The visible outer face of a small drop-down door on a laboratory instrument. It closes an opening in a painted plastic front and must look like part of it. 600 a year.

Datum: the hinge axis at mid-width, door shut; x outward, y across, z up.

- The opening is 296 mm wide, from z -11.5 to 59, corners R8, in a wall 3.5 mm thick.
- The front's outer surface is bowed: x = 10 at the middle, falling as 10(1 - (y/225)²).
- The door swings 90° outward and down about the axis without touching the opening.
- A metal liner behind carries it. Its outer face is at x 3, out to y ±138. The liner's seats are at x -3, in recesses 9 mm across, with M3 clearance holes at y ±128, z 17 and 45; screws come from inside.
- The liner does the sealing and takes the tray's push.
- Indoor use, wiped with laboratory cleaners; flame-retardant material.

To match a painted plastic front, the flap is moulded in flame-retardant ABS and painted too. The bow and the four bosses come straight from the mould, so nothing is machined afterwards.

The flap is a 3 mm bowed wall, 292 by 64.5 mm, with a 2 mm gap at the sides and top. The bottom gap is 4 mm because of the swing. At mid-width the lower outer corner lies 10 mm out and 7.5 below the axis, so it sweeps a 12.5 mm radius and passes the sill's inner edge with 0.8 mm to spare. With a 2 mm gap it would strike.

Four bosses 8 mm across reach back to the liner's seats and take heat-set M3 inserts, so the door can be taken apart repeatedly. The liner carries the loads, so the wall has no ribs that could sink the painted face. The edges draft 1° and the bosses 0.6° along the one direction of pull.

CAD program (FreeCAD, mm):

```python
"""Door flap, drawn shut. The hinge axis, which is the brief's datum, lies here at x 280, z 103."""

import FreeCAD as App
import Part
from FreeCAD import Vector
import math

FRONT = Vector(1, 0, 0)


def square(a, b=None, centre=(0, 0)):
    """The corners of an a by b pattern."""
    return [(centre[0] + i * a / 2, centre[1] + j * (b or a) / 2) for i in (-1, 1) for j in (-1, 1)]


DRAFT = 1.0
Y_SEAM = 225
X_FRONT = 290
BOW = 10
CURL = [(280, 164), (200, 190)]  # the flap lies below the start of the curl
OPENING_R = 8
BOSS_D = {3: 8, 4: 9}
DOOR_AXIS = (280, 103)
FLAP_W, FLAP_Z, FLAP_WALL = 292, (95.5, 160), 3
Z_BOSS_SEAT = 106
FLAP_SCREWS = square(28, 256, (311, 0))


def bow(y):
    """How much of the front's bow is left at y."""
    return 1 - (y / Y_SEAM) ** 2


def chin(wall=0.0):
    """The body of the painted front, up to where it curls in; with a wall, the room inside it."""
    sections = []
    for y in (-Y_SEAM - 30, 0, Y_SEAM + 30):
        front, back = CURL[0][0] - wall + BOW * bow(y), CURL[-1][0] - 5
        net = [(front, -20), (front, CURL[0][1]), (back, CURL[0][1]), (back, -20), (front, -20)]
        sections.append(Part.makePolygon([Vector(x, y, z) for x, z in net]))
    return Part.makeLoft(sections, True, False)


def boss(point, way, length, m=4, hole=None, seat=7, draft=0.6):
    """A drafted boss that runs from its face into the wall, cored with a straight seat for a heat-set insert. No fillet at its root"""
    r, bore, slope = BOSS_D[m] / 2, (hole or m + 1) / 2, math.tan(math.radians(draft))
    post = Part.makeCone(r, r + slope * length, length, point, way)
    return post.cut(Part.makeCylinder(bore, seat, point, way))


def rounded(x, inset=0.0):
    """The flap's outline across x, moved in by the inset."""
    r = OPENING_R - 1 - inset
    a, b = FLAP_W / 2 - inset, (FLAP_Z[1] - FLAP_Z[0]) / 2 - inset
    k = r * (1 - math.sqrt(0.5))

    def p(y, z):
        return Vector(x, y, sum(FLAP_Z) / 2 + z)

    return Part.Wire([edge.toShape() for edge in (
        Part.LineSegment(p(-a + r, -b), p(a - r, -b)),
        Part.Arc(p(a - r, -b), p(a - k, -b + k), p(a, -b + r)),
        Part.LineSegment(p(a, -b + r), p(a, b - r)),
        Part.Arc(p(a, b - r), p(a - k, b - k), p(a - r, b)),
        Part.LineSegment(p(a - r, b), p(-a + r, b)),
        Part.Arc(p(-a + r, b), p(-a + k, b - k), p(-a, b - r)),
        Part.LineSegment(p(-a, b - r), p(-a, -b + r)),
        Part.Arc(p(-a, -b + r), p(-a + k, -b + k), p(-a + r, -b)),
    )])


def door_flap_form():
    """Drawn shut."""
    hollow = chin(FLAP_WALL)
    for x, y in FLAP_SCREWS:
        seat = Vector(DOOR_AXIS[0] - Z_BOSS_SEAT + DOOR_AXIS[1], y, DOOR_AXIS[1] + x - DOOR_AXIS[0])
        hollow = hollow.cut(boss(seat, FRONT, 16, 3))
    depth = 20
    trim = Part.makeLoft([
        rounded(X_FRONT + 2),
        rounded(X_FRONT + 2 - depth, depth * math.tan(math.radians(DRAFT))),
    ], True, True)
    return chin(), hollow, trim


def moulding(outside, hollow, trim):
    return outside.common(trim).cut(hollow)


result = moulding(*door_flap_form())
Part.show(result)
```
